- Closes the belt drive on the right side of a pool cleaner and carries the outer ends of its shafts.
- Datum: x forward from mid-length, z from the floor, y outward from the cover's rim plane.
- Four chassis posts, 10 mm across, bored for 4.2 mm screws: x ±35.5, z 61.5, tips at y -3.5; x ±120, z 45, tips at y -15.5. The two mouldings may differ by 0.8 mm over the outer pair.
- Two 10 mm rods that the rollers turn on, loose in the chassis: x ±174, z 52, ends at y 7.5. The rollers' pulleys, round the rods, end at y -0.5.
- Turning pinion stub, 16.4 mm across: x 0, z 124, end at y 0.1. The belt pulls it down with up to 105 N.
- Idlers round the inner posts, on eccentric sleeves that set them 1.3 mm off the posts' axes: hubs 21.9 mm across, end at y -5.9; flanges 47 mm across, open inside 30.7 mm, end at y -4.3. The cover must keep them on.
- Shell edge above: an arch from z 97.5 at x -116.6 over z 148.8 to z 96.7 at x 123.4.
- Room: y up to 31.5, as the cleaner may be 490 mm wide. Sun and pool water. 10,000 a year.

This cover is also a bearing bracket, so its inside matters more than its face. It is moulded in ASA for the sun, 3 mm thick, as a bowed bar with an arch that follows the shell's edge. It stands 24.5 mm out.

Sockets of 10.5 mm cap the two inner posts and locate the cover. The outer sockets are slots with 0.8 mm more length, so they only stop it turning and never fight the inner pair. Bores of 10.3 mm take the rods and leave 0.4 mm at their ends.

The pinion's stub runs in a 16.9 mm socket. Two ribs, 1.8 mm thick at the bar's face and 1.3 mm at their free edge, lead its 105 N to the inner posts; without them the thin arch would carry it in bending. At each inner post the rib ends as a third fin beside two others, and the idler's hub runs against all three. Screw heads sit in deep wells, clear of pool walls.

The model, in build123d:

```python
"""Right cover. x and z are the brief's. y runs from the cleaner's middle, and this side lies at -y: the rim plane is at y = -213.5, and outward is -y. The constants give y without its sign."""

import math
from functools import cache
from build123d import *

FINE = 0.6  # on ribs, bosses and bores
CLEAR = 4.6
CLEAR_WIDE = 5.2  # for screws that lie far apart in two mouldings
ROOT_R = 0.7  # at the roots of ribs and bosses
AXLE_X = 174
AXLE_Z = 52
ROD_D = 10
ROD_HALF = 221
PLAY = 0.4  # of the bearings that run in water
PINION_Z = 124
PINION_HUB = 17
POST_D = 10
INNER_POST = (35.5, 61.5, 210)  # x and z of the cover's screws, y of the post's tip; the idlers' sleeves sit on these two
OUTER_POST = (120, 45, 198)
POSTS = [(s * x, z, y) for x, z, y in (INNER_POST, OUTER_POST) for s in (1, -1)]
ARCH = [(-116, 97), (-103, 111), (-84, 129), (-60, 141), (-35, 147), (-9, 148), (26, 143), (57, 133), (88, 118), (110, 104), (123, 96)]
COVER_Y = 213.5
COVER_FACE = 238
COVER_WALL = 3
COVER_BOW = 1200
COVER_CROWN = 190
COVER_CREST_Z = 60
COVER_CREASE_Z = 34
COVER_EDGE_R = 2
COVER_WELL = 9.2  # for a screw's head
COVER_SOCKET = POST_D + 0.5  # caps a post
COVER_SLACK = 0.8  # the far sockets are slots: two mouldings differ by so much over their distance
COVER_RIB = (1.9, 211)  # thickness, and y of its edge, which clears the idlers' flanges
COVER_RIB_R = 0.6  # at its root
COVER_FINS = 25  # across the fins that an idler's hub runs against
BROW_LAND = 0.8  # in place of a feather edge at the arch's rim
COVER_ROWS = [(0, 119, 9, 87, 12), (45, 117, 9, 85, 12), (85, 108, 10.5, 81, 13.5), (120, 95.5, 17.5, 78, 22), (146, 89, 22, 76, 28), (AXLE_X, 84.5, 19.5, 75, 29)]
BROW_Y = 226
BROW = [(-98, 90), (-86, 100), (-72, 112), (-53, 121), (-33, 125), (-5, 125), (22, 121), (45, 114), (66, 105), (82, 97), (94, 90)]


def tan(degrees):
    return math.tan(math.radians(degrees))


def across(y, way, x=0, z=0):
    """A plane square to the rollers that looks toward way (1 or -1) along y."""
    return Plane((x, y, z), x_dir=(1, 0, 0), z_dir=(0, way, 0))


def peg(d, length, at, draft=FINE):
    """A round boss or core pin, d across at its root on the plane at."""
    return Solid.make_cone(d / 2, d / 2 - length * tan(draft), length, at) if draft else Solid.make_cylinder(d / 2, length, at)


def oblong(length, width, r=0):
    face = Face.make_rect(length, width)
    return face.fillet_2d(r, face.vertices()) if r else face


def drafted(face, length, at, draft=FINE):
    """A face of the XY plane, stood on the plane at and drawn up with draft."""
    solid = Solid.extrude(face, (0, 0, length))
    return at * (solid.draft([f for f in solid.faces() if abs(f.normal_at().Z) < 0.1], Plane.XY, draft) if draft else solid)


def inside_corners(builder):
    """The edges at which two faces of the builder's part meet in a hollow of more than 30 degrees."""
    sides = {}
    for face in builder.faces():
        for edge in face.edges():
            sides.setdefault(edge, []).append((face, edge))
    corners = []
    for edge, faces in sides.items():
        if len(faces) == 2:
            (a, run), (b, _), point = *faces, edge @ 0.5
            if a.normal_at(point).cross(b.normal_at(point)).dot(run % 0.5) < -0.5:
                corners.append(edge)
    return corners


def inset(points, by):
    """A chain of points moved to its right."""
    near = [(points[max(k - 1, 0)], points[min(k + 1, len(points) - 1)]) for k in range(len(points))]
    return [(x + by * (b[1] - a[1]) / math.dist(a, b), z - by * (b[0] - a[0]) / math.dist(a, b)) for (x, z), (a, b) in zip(points, near)]


def cover_outline(t, wall):
    """The bar's outline at the rim (t = 0) or on the plane of the face (t = 1)."""
    y = -COVER_Y - t * (COVER_FACE - COVER_Y)
    thick = lambda a, b: wall * math.hypot(1, (a - b) / (COVER_FACE - COVER_Y))
    rows = [(x, a + t * (c - a) - thick(a, c), b + t * (d - b) + thick(b, d)) for x, a, b, c, d in COVER_ROWS]
    rows = [(-x, a, b) for x, a, b in rows[:0:-1]] + rows
    top, bottom = [Vector(x, y, a) for x, a, _ in rows], [Vector(x, y, b) for x, _, b in rows[::-1]]
    tip, middle, places = AXLE_X + (rows[0][1] - rows[0][2]) / 2, (rows[0][1] + rows[0][2]) / 2, [r[0] for r in rows]
    return Wire([
        Edge.make_spline(top, parameters=places),
        Edge.make_three_point_arc(top[-1], (tip, y, middle), bottom[0]),
        Edge.make_spline(bottom, parameters=places),
        Edge.make_three_point_arc(bottom[-1], (-tip, y, middle), top[0]),
    ])


def brow_outline(t, wall, land=0):
    """The arch's outline at the rim (t = 0) or on its face (t = 1); land moves it outward."""
    y = -COVER_Y - t * (BROW_Y - COVER_Y) - land
    line = inset([(a + t * (c - a), b + t * (d - b)) for (a, b), (c, d) in zip(ARCH, BROW)], 2 * wall)
    points = [Vector(x, y, z) for x, z in line]
    feet = [Vector(points[k].X + s * 5, y, 72 + t + wall) for k, s in ((-1, 1), (0, -1))]
    return Wire([Edge.make_spline(points, parameters=list(range(len(points)))), *Wire.make_polygon([points[-1], *feet, points[0]], close=False).edges()])


@cache
def cover_body(wall=0):
    """The cover's outside as one solid, or with wall the room in it: a bar with a bowed face, and the arch above it."""
    r = COVER_CROWN - wall
    reach = lambda z: COVER_BOW - COVER_CROWN + math.sqrt(r * r - (z - COVER_CREST_Z) ** 2)
    past = -0.02 * bool(wall)
    with BuildPart() as face:
        with BuildSketch(Plane.YZ):
            with BuildLine():
                centre = COVER_BOW - COVER_FACE
                ThreePointArc(*[(centre - reach(z), z) for z in (COVER_CREASE_Z, COVER_CREST_Z, 130)])
                Polyline((centre - reach(130), 130), (-150, 130), (-150, 0), (centre - reach(COVER_CREASE_Z) + 12, 0), (centre - reach(COVER_CREASE_Z), COVER_CREASE_Z))
            make_face()
        revolve(axis=Axis((0, centre, 0), (0, 0, 1)), revolution_arc=24)
    with BuildPart() as body:
        add(Solid.make_loft([cover_outline(past, wall), cover_outline(1.05, wall)], ruled=True))
        add(face.part.rotate(Axis((0, centre, 0), (0, 0, 1)), -12), mode=Mode.INTERSECT)
        rim = [brow_outline(past * (COVER_FACE - COVER_Y) / (BROW_Y - COVER_Y), wall)] + ([] if wall else [brow_outline(0.005, 0, BROW_LAND)])
        brow = Solid.make_loft([*rim, brow_outline(1 - wall / (BROW_Y - COVER_Y), wall)], ruled=True)
        if wall in (0, COVER_WALL):
            fillet(body.edges().filter_by(lambda e: e.bounding_box().max.Y < -COVER_Y - 0.1), COVER_WALL / 2 if wall else COVER_EDGE_R)
            brow = brow.fillet(COVER_WALL / 2 if wall else 2 * COVER_EDGE_R, brow.faces().sort_by(Axis.Y)[0].edges().sort_by(SortBy.LENGTH)[-1:])
        add(brow)
    return body.part


def cover_slack(tip):
    """The inner posts locate the cover, and the outer ones only keep it from turning."""
    return COVER_SLACK if tip == OUTER_POST[2] else 0


@cache
def cover_bosses():
    """Screw bosses that cap the chassis' posts, and sockets for the rods' ends and the pinion's stub"""
    within, bosses = cover_body(COVER_WALL / 2), []
    for x, z, tip in POSTS:
        slack = cover_slack(tip)
        boss = peg(14.4 + slack / 2, COVER_FACE - tip + 2, across(-COVER_FACE, 1, x, z))
        if tip == INNER_POST[2]:  # two fins keep the idler on its sleeve
            boss += drafted(oblong(COVER_FINS, 2.2), COVER_FACE - tip + 2, across(-COVER_FACE, 1, x, z))
        boss = (boss & within) + (boss & Solid.make_box(500, 30, 200, Plane((-250, -COVER_Y - 1, 0))))
        socket = oblong(COVER_SOCKET + slack, COVER_SOCKET, COVER_SOCKET / 2 - 0.3) if slack else Face(Wire.make_circle(COVER_SOCKET / 2))
        bosses.append(boss - drafted(socket, 2, across(-tip + 2, -1, x, z), 3))
    bore = ROD_D + 0.3
    for x, z in ((AXLE_X, AXLE_Z), (-AXLE_X, AXLE_Z)):
        bosses.append((peg(bore + 4.4, COVER_FACE - COVER_Y, across(-COVER_FACE, 1, x, z)) & within) - [peg(d, depth, across(-COVER_Y, -1, x, z)) for d, depth in ((bore, ROD_HALF + 0.4 - COVER_Y), (bore - 3.5, 20))])
    stub = peg(PINION_HUB + 5, 18, across(-COVER_Y - 12, 1, 0, PINION_Z))
    stub = (stub & within) + (stub & Solid.make_box(60, 20, 200, Plane((-30, -COVER_Y - 0.3, 0))))
    return [*bosses, stub - [peg(d, depth, across(-COVER_Y + 6, -1, 0, PINION_Z)) for d, depth in ((PINION_HUB - 0.5 + PLAY, 6.5), (PINION_HUB - 3, 20))]]


def cover_rib(x, z, tip):
    """Leads the belt's pull from the pinion's socket to an idler's post, where it ends in a third fin for the idler's hub"""
    (thick, edge), reach = COVER_RIB, Vector(-x, 0, PINION_Z - z)
    root, length = Plane((x, -COVER_FACE, z), x_dir=reach, z_dir=(0, 1, 0)), reach.length - PINION_HUB / 2 - 1
    rib = drafted(Pos(length / 2) * oblong(length, thick), COVER_FACE - edge, root) + drafted(Pos(COVER_FINS / 4) * oblong(COVER_FINS / 2, thick), COVER_FACE - tip + 2, root)
    rib -= peg(COVER_SOCKET + 1, COVER_FACE - tip + 2, root, 0)
    return (rib & cover_body(COVER_WALL / 2)) + (rib & Solid.make_box(500, 30, 200, Plane((-250, -COVER_Y - 1, 0))))


def cover_holes():
    return [peg(COVER_WELL + cover_slack(tip) / 2, COVER_FACE - tip - 2, across(-COVER_FACE - 1, 1, x, z)) + peg(CLEAR_WIDE if cover_slack(tip) else CLEAR, 4, across(-tip - 4, 1, x, z), 0) for x, z, tip in POSTS]


with BuildPart() as cover:
    add(cover_body())
    add(cover_body(COVER_WALL), mode=Mode.SUBTRACT)
    add(cover_bosses())
    for x, z, seat in [(x, z, POST_D) for x, z, _ in POSTS] + [(AXLE_X, AXLE_Z, ROD_D), (-AXLE_X, AXLE_Z, ROD_D), (0, PINION_Z, 0)]:
        corners = [(e, math.hypot((e @ 0.5).X - x, (e @ 0.5).Z - z)) for e in inside_corners(cover)]
        fillet([e for e, r in corners if r < 14 and abs(r - seat / 2) > 1], ROOT_R)  # the seats of posts and rods stay square
    for post in POSTS[:2]:
        add(cover_rib(*post))
    fillet([e for e in inside_corners(cover) if abs((e @ 0).X) < INNER_POST[0] and INNER_POST[1] + 14 < (e @ 0.5).Z < PINION_Z - 14], COVER_RIB_R)
    add(cover_holes(), mode=Mode.SUBTRACT)

result = cover.part
```
